A spin coater's vacuum line has a liquid trap: a block with a clear jar screwed in from below. Air enters and leaves through the roof of the jar's socket. Without a tube on the inlet, droplets would cross straight to the outlet. This part leads them down into the jar.

Measure from the socket's roof.
- Inlet: a hole threaded M8, 19 mm deep. The air comes into it from the side, through a 5 mm port whose lower edge is 22.5 mm above the roof.
- Outlet: in the same roof, 18 mm from the inlet's axis.
- Jar: 34 mm inside, the nearest wall 8 mm from the inlet's axis, the floor 73 mm below the roof. At least 40 ml must fit under the tube's end.

Keep 2.5 mm of free bore. Vacuum is 85 kPa, with traces of photoresist, IPA, TMAH and dilute HF. 50 a year.

The tube hangs 26 mm below the roof, so liquid leaves it well under the outlet. That leaves 47 mm to the jar's floor: π × 17² × 47 = 43,000 mm³, or 43 ml against the 40 asked.

It is made from 10 mm PP rod, which stands the traces of liquid and bears hardly any load. The upper end is turned down and threaded M8 over 16 mm. The full rod below forms a shoulder that stops against the roof. The thread's tip then lies 6.5 mm short of the side port, so it can't block the air.

The bore is 3 mm. Under the thread that leaves a wall of 1.6 mm, and the free way is more than the 2.5 mm required. At 42 mm the bore is 14 times as long as it is wide, so it is drilled from both ends. Outside, 3 mm remain to the jar's wall.

The model, in FreeCAD:

```python
"""Dip tube, drawn upside down: z = 0 is the socket's roof, and +z points down into the jar."""

import math
import FreeCAD as App
import Part
from FreeCAD import Vector

PITCH = {3: 0.5, 4: 0.7, 5: 0.8, 6: 1, 8: 1.25, 12: 1.75}  # ISO 261, coarse
DIP_D, DIP_BORE, DIP_L, DIP_THREAD, DIP_THREAD_L = 10, 3, 26, 8, 16


def turned(*corners):
    """A contour of (r, z), revolved about z."""
    points = [Vector(r, 0, z) for r, z in corners]
    section = Part.Face(Part.makePolygon(points + points[:1]))
    return section.revolve(Vector(0, 0, 0), Vector(0, 0, 1), 360)


def male_thread(d, pitch, tip, shoulder, lead=None):
    """Corners (r, z) of a turned thread, from the chamfer at its tip (45 degrees, or so long a lead) to the relief at its shoulder."""
    way, deep, relief = math.copysign(1, shoulder - tip), round(0.75 * pitch, 1), round(4 * pitch) / 2
    return [(d / 2 - deep, tip), (d / 2, tip + way * (lead or deep)), (d / 2, shoulder - way * relief), (d / 2 - deep, shoulder - way * relief), (d / 2 - deep, shoulder)]


r, bore = DIP_D / 2, DIP_BORE / 2

result = turned((bore, -DIP_THREAD_L), *male_thread(DIP_THREAD, PITCH[DIP_THREAD], -DIP_THREAD_L, 0), (r, 0), (r, DIP_L), (bore, DIP_L))
Part.show(result)
```
